Six plug contacts connect a withdrawable 630 A breaker to its cradle. Each is joined to the rear face of a copper block inside the breaker; distances are from that face.

- It leaves through a window of 50.8 x 15.8 in the case, and one of 51 x 16 in a plate 37 to 40 behind the face.
- It enters a cluster with two rows of six sprung fingers, 36.5 wide. They touch along a line at 58.5, stand 14 apart at rest and must be spread to 15.
- Each finger presses on the contact with 20 N. The cluster may sit 1 too high or too low.
- At least 8 of full thickness must lie beyond the touching line.
- The cluster's cage crosses at 71, and the breaker overruns by 0.7.
- Pushing in all six may take about 1.2 kN.
- The whole breaker may lose 70 W.
- 12,000 a year.

A straight conductor with a constant section is simply a length of bar. I saw it from 50 x 15 copper, chamfer the nose and silver plate it once it is brazed to its block. The section fills the windows: 630 A / 750 mm² = 0.84 A/mm², and about 0.65 W in each stab.

The length of 70 is nearly fixed. The cage is at 71 and the breaker overruns by 0.7, so 0.3 is left. At the other end, the full thickness must reach 66.5 to give 8 of wipe. That leaves 3.5 for the lead-in.

Over those 3.5 the nose narrows at 30° a side, to a tip 11 thick. The fingers stand 14 apart, so the tip has 1.5 free on each side and still finds its way in when the cluster sits 1 off.

The same slope sets the push. With friction of 0.2, twelve fingers give 12 x 20 N x tan 41° = 0.21 kN, or about 1.25 kN for six stabs.

CAD program (build123d, mm):

```python
"""Stab."""

import math
from build123d import *

BAR_T = 15
CHAMBER_Y = (137, 250)
STAB_W = 50
STAB_TIP_Y = 320
STAB_LEAD = 3.5
STAB_RAMP = 30


def outline(points):
    """A face through corners (u, v) or (u, v, radius)."""
    corners = []
    for before, here, after in zip([points[-1], *points], points, [*points[1:], points[0]]):
        at, radius = Vector(*here[:2]), here[2] if len(here) > 2 else 0
        if radius:
            a, b = (Vector(*before[:2]) - at).normalized(), (Vector(*after[:2]) - at).normalized()
            half = math.acos(a.dot(b)) / 2
            run = radius / math.tan(half)
            corners.append([at + a * run, at + (a + b).normalized() * (radius / math.sin(half) - radius), at + b * run])
        else:
            corners.append([at])
    edges = []
    for corner, following in zip(corners, [*corners[1:], corners[0]]):
        if len(corner) == 3:
            edges.append(Edge.make_three_point_arc(*corner))
        if (following[0] - corner[-1]).length > 1e-6:
            edges.append(Edge.make_line(corner[-1], following[0]))
    return face_of(edges)


def face_of(edges):
    face = Face(Wire(edges))
    return face if face.normal_at().Z > 0 else -face


half, length = BAR_T / 2, STAB_TIP_Y - CHAMBER_Y[1]
nose = half - STAB_LEAD * math.tan(math.radians(STAB_RAMP))
with BuildPart() as stab:
    extrude(outline([(0, -half), (length - STAB_LEAD, -half), (length, -nose), (length, nose), (length - STAB_LEAD, half), (0, half)]), STAB_W / 2, both=True)

result = stab.part
```
